The base holds a robot arm of 170 kg payload to the floor and lets its leads in. Datum: the vertical waist axis at floor level, x to the rear, z up.

- Floor: M20 bolts at x/y −275/±205, −205/±275, 205/±275 and 275/±275; Ø20 pins at −242/±242.
- Waist reducer at z = 235: face Ø330, pilot Ø150 × 4, twelve M16 threads on Ø270.
- Loads there: 20 kN m of tilt, 7800 N m of twist.
- Stop lever, 70 wide and 25.4 thick, on a Ø20 pin along x at x = 293, z = 60. It tips 15° each way and must then be held. The turret's motor pushes it with 27 kN, 190 above the pin. In a crash at full speed the lever bends over the edge of its seat at 12.5 kN m and is then replaced.
- Twelve leads come from a sheet box behind (462 wide, z 18 to 216, from x = 359), loop once inside and rise up the centre.
- A tray closes the underside at z = 12 with eight M5 screws.
- Four M6 screws hold the box, two a side at x = 476, z = 55 and 178. An M6 earth screw sits at x/y 414/−110, z = 40.
- A Ø6 gauge pin at x = −272, y = 0 lines the turret up at zero.
- The leads rise in a tube whose flange, Ø140 × 4, lies under the reducer's pilot.
- Wet floor; 300 a year.

Tilt and a hard end stop call for a stiff, hollow piece with many faces. Ductile iron, sand-cast round cores, gives that at 300 a year.

The body is a drum with walls about 12 mm thick on a 33 mm foot. Only four corner pads reach the floor, so the standing face is milled only there. The deck under the reducer is 28 mm thick, and its bolts go in from below. The worst of the twelve carries 4 × 20 / (12 × 0.27) = 25 kN, little for an M16.

A tunnel 406 mm wide leads from the box into the drum, which leaves room for the leads to pass the stop. They rise through a Ø128 hole.

The stop stands in a well 44 mm wide between 12 mm walls that also hold its pin. The well's flanks slope by 15°, so the lever lies flat on them. At the upper edge of that seat, 95 mm from the pin along the lever, the motor's push gives 27 × 190 / 95 = 54 kN, and it goes straight into the casting. The middle of the tipped lever is there 95 × cos 15° = 92 mm higher than the pin. So in a crash the turret pushes with 12.5 / (0.19 − 0.092) = 128 kN, and the seat takes 128 × 190 / 95 = 256 kN. Even spread over the whole seat, 30 × 25.4 mm, that is 336 MPa, and the common ductile irons yield at 250 to 320 MPa. So the seat can dent: it must be checked for dents and cracks whenever a bent lever is replaced. A hole drains the well.

The part in CadQuery (millimetres):

```python
"""Base."""

import math
import cadquery as cq

UP, DOWN, NEAR, FAR, REAR = (0, 0, 1), (0, 0, -1), (0, -1, 0), (0, 1, 0), (1, 0, 0)
STOCK = 3  # left on castings where they are machined
LEAD_IN = 0.5
GRIP = 0.015
SHEET = 1.9
RIM_PLAY = 1  # between a cast rim and its sheet box; pads at the screws are dressed to the box
PITCH = {3: 0.5, 5: 0.8, 6: 1, 8: 1.25, 10: 1.5, 12: 1.75, 16: 2}
TAP_DRILL = {3: 2.5, 5: 4.2, 6: 5, 8: 6.8, 10: 8.5, 12: 10.2, 16: 14}
CLEAR = {3: 3.4, 5: 5.5, 6: 6.6, 8: 9, 10: 11, 12: 13.5, 16: 17.5}

PILOT = 150
CARRIER_BOLTS = (16, 135, 12)  # size, radius of the bolt circle, count
PILOT_HEIGHT = 4

FOOT_HALF, FOOT_REAR, FOOT_UNDER, FOOT_TOP, FOOT_CORNER = 315, 365, 12, 45, 100
DECK_TOP, DECK_UNDER = 235, 207
DRUM = [(0, FOOT_TOP - 5), (326, FOOT_TOP - 5), (326, FOOT_TOP), (293, 63, 36), (286, 135, 420), (256, DECK_TOP, 6), (0, DECK_TOP)]
DRUM_ROOM = [(0, -5), (284, -5), (274, 133, 400), (248, DECK_TOP - 16, 14), (175, DECK_TOP - 16), (163, DECK_UNDER - STOCK), (0, DECK_UNDER - STOCK)]
NECK_END = 359
EAR_END = 495
BOX_HALF = 231
BOX_TOP = 216
FOOT_PAD = [(175, 225, 8), (225, 175, 8), (FOOT_HALF, 175), (FOOT_HALF, FOOT_HALF), (175, FOOT_HALF)]  # under each corner
BASE_NECK = [(100, -215), (276, -215), (NECK_END - 1, -BOX_HALF)]  # x, y
BASE_EAR = [(NECK_END, 30), (EAR_END, 36, 12), (EAR_END, 197, 12), (NECK_END, 203)]  # x, z; carries the box
STOP_CHEEK = [(322, 200), (322, 256, 4), (345, 256, 4), (357, 226), (357, 200)]  # x, z
ZERO_MARK = [(-250, 186), (-268, 186), (-281, 210, 4), (-281, 230, 2), (-250, 230)]  # radius, z
RIM_NOTCH = [(-38, DECK_TOP + 2), (-10, 206, 4), (10, 206, 4), (38, DECK_TOP + 2)]  # x, z
CORNERS = [(sx, sy) for sx in (-1, 1) for sy in (-1, 1)]
ANCHORS = [(x, side * y, FOOT_TOP) for side in (-1, 1) for x, y in ((-275, 205), (-205, 275), (205, 275), (275, 275))]  # M20 floor bolts
FLOOR_PINS = [(-242, side * 242, FOOT_TOP) for side in (-1, 1)]
WAIST_OUTPUT = (0, 0, DECK_TOP)
BOX_SCREWS = [(476, 55), (476, 178)]  # x, z; on both sides
TUNNEL_FLOOR = 26
DRAINS = [(415, y, TUNNEL_FLOOR) for y in (-170, 0, 170)]  # also take the fixture's screws
STOP_ROD, STOP_ROD_D, STOP_THICK, STOP_SWING, STOP_GAP, STOP_BLOCK = (293, 0, 60), 20, 25.4, 15, 48, 120
STOP_HALF = 35
STOP_HIP = 95
STOP_PLAY = 1.3
WELL_WIDTH, WELL_WALL, WELL_MOUTH, STOP_SEAT_LENGTH = 44, 12, 120, 30
SWING_COS, SWING_SIN = math.cos(math.radians(STOP_SWING)), math.sin(math.radians(STOP_SWING))
STOP_SEAT = [
    (STOP_HALF * SWING_COS + s * SWING_SIN, STOP_ROD[2] - STOP_HALF * SWING_SIN + s * SWING_COS)
    for s in (STOP_HIP - STOP_SEAT_LENGTH, STOP_HIP)
]  # y, z
STOP_WELL = [(46, TUNNEL_FLOOR, 12), (54, 104), *STOP_SEAT, (WELL_MOUTH, BOX_TOP + 3), (WELL_MOUTH, 270)]  # y, z; half of it
STOP_WELL_WALL = [(62, FOOT_UNDER), (82, 146, 30), (WELL_MOUTH + 14, BOX_TOP)]
WAIST_GAUGE_X = -272
EARTH_POINT = (414, -110, 40)  # a boss on the tunnel's floor; its face is milled and masked from paint
TRAY_SCREWS = [(sx * x, sy * y, FOOT_UNDER) for sx, sy in CORNERS for x, y in ((292, 150), (150, 292))]


def outline(workplane, corners):
    """A closed wire along corners (u, v) or (u, v, radius)."""
    points, stops = [cq.Vector(c[0], c[1]) for c in corners], []
    for k, (corner, p) in enumerate(zip(corners, points)):
        if len(corner) < 3:
            stops.append((p, None, p))
            continue
        a, b = (points[k - 1] - p).normalized(), (points[(k + 1) % len(points)] - p).normalized()
        half = a.getAngle(b) / 2
        run = corner[2] / math.tan(half)
        stops.append((p + a * run, p + (a + b).normalized() * (corner[2] * (1 / math.sin(half) - 1)), p + b * run))
    last = stops[-1][2]
    path = workplane.moveTo(last.x, last.y)
    for start, middle, end in stops:
        if (start - last).Length > 1e-6:
            path = path.lineTo(start.x, start.y)
        if middle is not None:
            path = path.threePointArc((middle.x, middle.y), (end.x, end.y))
        last = end
    return path.close()


def rectangle(u0, u1, v0, v1, *radius):
    return [(u0, v0, *radius), (u1, v0, *radius), (u1, v1, *radius), (u0, v1, *radius)]


def both_sides(corners):
    """Half an outline, and its mirror image."""
    return corners + [(u, -v, *r) for u, v, *r in corners[::-1]]


def left_and_right(corners):
    """The right half of an outline, and its mirror image."""
    return corners + [(-u, v, *r) for u, v, *r in corners[::-1]]


def prism(corners, axis, start, end):
    """An outline drawn along an axis. Across x it is in (y, z), across y in (x, z), across z in (x, y)."""
    plane, sign = {"x": ("YZ", 1), "y": ("XZ", -1), "z": ("XY", 1)}[axis]
    return outline(cq.Workplane(plane).workplane(offset=sign * start), corners).extrude(sign * (end - start))


def rod(d, spot, start, end):
    """An upright cylinder on the line through spot, between two heights above it."""
    return cq.Workplane("XY", origin=spot).workplane(offset=start).circle(d / 2).extrude(end - start)


def spun(corners, spot=(0, 0, 0), way=UP):
    """An outline in (radius, height), turned about the line through spot."""
    across = cq.Vector(*(FAR if way[0] else REAR))
    plane = cq.Plane(spot, across, across.cross(cq.Vector(*way)))
    return outline(cq.Workplane(plane), corners).revolve(360, (0, 0), (0, 1))


def drilled(body, spots, way, d, depth):
    """Holes drilled against way."""
    r = d / 2
    for spot in spots:
        body = body.cut(spun([(0, STOCK), (r, STOCK), (r, -depth), (0, -depth - r * math.tan(math.radians(31)))], spot, way))
    return body


def tapped(body, spots, way, size, thread):
    """Tapped holes. Threads are plain, at the major diameter."""
    r, depth = TAP_DRILL[size] / 2, thread + 3 * PITCH[size]
    mouth = [(size / 2, STOCK), (size / 2, -thread), (r, -thread)]
    for spot in spots:
        body = body.cut(spun([(0, STOCK), *mouth, (r, -depth), (0, -depth - r * math.tan(math.radians(31)))], spot, way))
    return body


# The casting
inside = BOX_HALF - SHEET - RIM_PLAY
foot = both_sides([(-FOOT_HALF, -FOOT_HALF, FOOT_CORNER), (FOOT_REAR, -FOOT_HALF, 10), (FOOT_REAR, -BOX_HALF - 1), (NECK_END - 1, -BOX_HALF - 1)])
base = prism(foot, "z", FOOT_UNDER, FOOT_TOP)
base = base.faces(">Z").edges().filter(lambda e: e.Center().x < NECK_END - 2).fillet(4)
for sx, sy in CORNERS:
    pad = prism([(sx * x, sy * y, *r) for x, y, *r in FOOT_PAD], "z", -STOCK, FOOT_UNDER)
    base = base.union(pad.intersect(prism(foot, "z", -STOCK, FOOT_UNDER)))
for spot in FLOOR_PINS:
    base = base.cut(rod(36, spot, -2, 1))
base = (
    base.union(spun(DRUM).intersect(prism(foot, "z", 0, DECK_TOP + 1)))
    .union(rod(344, WAIST_OUTPUT, -1, STOCK))
    .union(prism(both_sides(BASE_NECK), "z", FOOT_UNDER, BOX_TOP + 3))
    .union(prism(rectangle(-inside, inside, FOOT_UNDER + 2, BOX_TOP - SHEET - RIM_PLAY, 5), "x", NECK_END - 2, NECK_END + 20))  # spigot for the box
    .union(prism(rectangle(NECK_END - 2, 430, -inside + 3, inside - 3), "z", FOOT_UNDER, TUNNEL_FLOOR))
)
for side in (-1, 1):
    base = base.union(prism(BASE_EAR, "y", side * (inside - 12), side * inside))
    base = base.union(prism(STOP_CHEEK, "y", side * STOP_GAP, side * STOP_BLOCK))
for side in (-1, 1):
    # where the sheet box bears on its rim
    base = base.union(
        cq.Workplane("XZ", origin=(0, side * (BOX_HALF - SHEET), 0))
        .pushPoints(BOX_SCREWS)
        .circle(20 / 2)
        .extrude(side * (RIM_PLAY + 1))
    )
base = (
    base.union(prism(rectangle(-137, 137, 200, 311, 6), "z", FOOT_TOP - 1, 190))  # mounting pad on the far side
    .union(prism(ZERO_MARK, "y", -11, 11))
    .cut(spun(DRUM_ROOM).cut(prism(rectangle(-50, 50, -300, -226), "z", 194, DECK_TOP)))
    .cut(prism(RIM_NOTCH, "y", -300, -238))
    .cut(rod(128, WAIST_OUTPUT, -50, 10))
    .cut(prism(rectangle(-203, 203, TUNNEL_FLOOR, BOX_TOP - 11, 14), "x", 60, NECK_END + 30))  # cable tunnel
    .cut(prism(rectangle(-125, 125, 150, 299, 8), "z", 0, 178))
)
front, rear = STOP_ROD[0] - WELL_WIDTH / 2, STOP_ROD[0] + WELL_WIDTH / 2
well = prism(left_and_right(STOP_WELL), "x", front, rear)
for side in (-1, 1):
    reach = STOP_THICK / 2 + STOP_PLAY
    well = well.cut(
        cq.Workplane("YZ", origin=(STOP_ROD[0] + side * reach, 0, STOP_ROD[2]))
        .circle(48 / 2)
        .extrude(side * (40 - reach))
    )
base = (
    base.union(prism(left_and_right(STOP_WELL_WALL), "x", front - WELL_WALL, rear + WELL_WALL))
    .cut(well)
    .union(rod(24, EARTH_POINT, TUNNEL_FLOOR - EARTH_POINT[2] - 1, STOCK))
)

# Milled flats and round seats
above = STOCK + 0.5
for side in (-1, 1):
    base = base.cut(cq.Workplane("XY", origin=(0, side * 245, 0)).rect(2 * FOOT_HALF + 2, 142).extrude(-above))
r = PILOT / 2
base = (
    base.cut(rod(330, (0, 0, DECK_UNDER), -above, 0))
    .cut(rod(350, WAIST_OUTPUT, 0, above))
    .cut(spun([(0, above), (r + LEAD_IN, above), (r + LEAD_IN, 0), (r, -LEAD_IN), (r, -PILOT_HEIGHT - 5), (0, -PILOT_HEIGHT - 5)], WAIST_OUTPUT))
)
for spot in ANCHORS:
    base = base.cut(rod(46, spot, -2, above))
base = base.cut(rod(26, EARTH_POINT, 0, above))

# Holes
size, radius, count = CARRIER_BOLTS
angles = [math.radians((k + 0.5) * 360 / count) for k in range(count)]
carrier_spots = [(radius * math.cos(a), radius * math.sin(a), DECK_TOP) for a in angles]
base = drilled(base, ANCHORS, UP, 24, FOOT_TOP + 2)
base = drilled(base, FLOOR_PINS, UP, 20, FOOT_TOP + 2)
base = drilled(base, carrier_spots, UP, CLEAR[size], 36)
for way in (NEAR, FAR):
    base = tapped(base, [(x, way[1] * (BOX_HALF - SHEET), z) for x, z in BOX_SCREWS], way, 6, 16)
base = tapped(base, [EARTH_POINT], UP, 6, 14)
base = tapped(base, TRAY_SCREWS, DOWN, 5, 16)
base = drilled(base, [(rear + WELL_WALL, 0, STOP_ROD[2])], REAR, STOP_ROD_D - 2 * GRIP, WELL_WIDTH + 2 * WELL_WALL + 2)  # a drive fit
base = drilled(base, [(STOP_ROD[0] + 16, 0, FOOT_UNDER)], DOWN, 8, TUNNEL_FLOOR - FOOT_UNDER + 2)  # drains the well
base = drilled(base, [(WAIST_GAUGE_X, 0, ZERO_MARK[-1][1])], UP, 6, 12)  # a pin gauge lines it up when the axis is at zero
base = drilled(base, DRAINS, UP, CLEAR[6], TUNNEL_FLOOR)

result = base
```
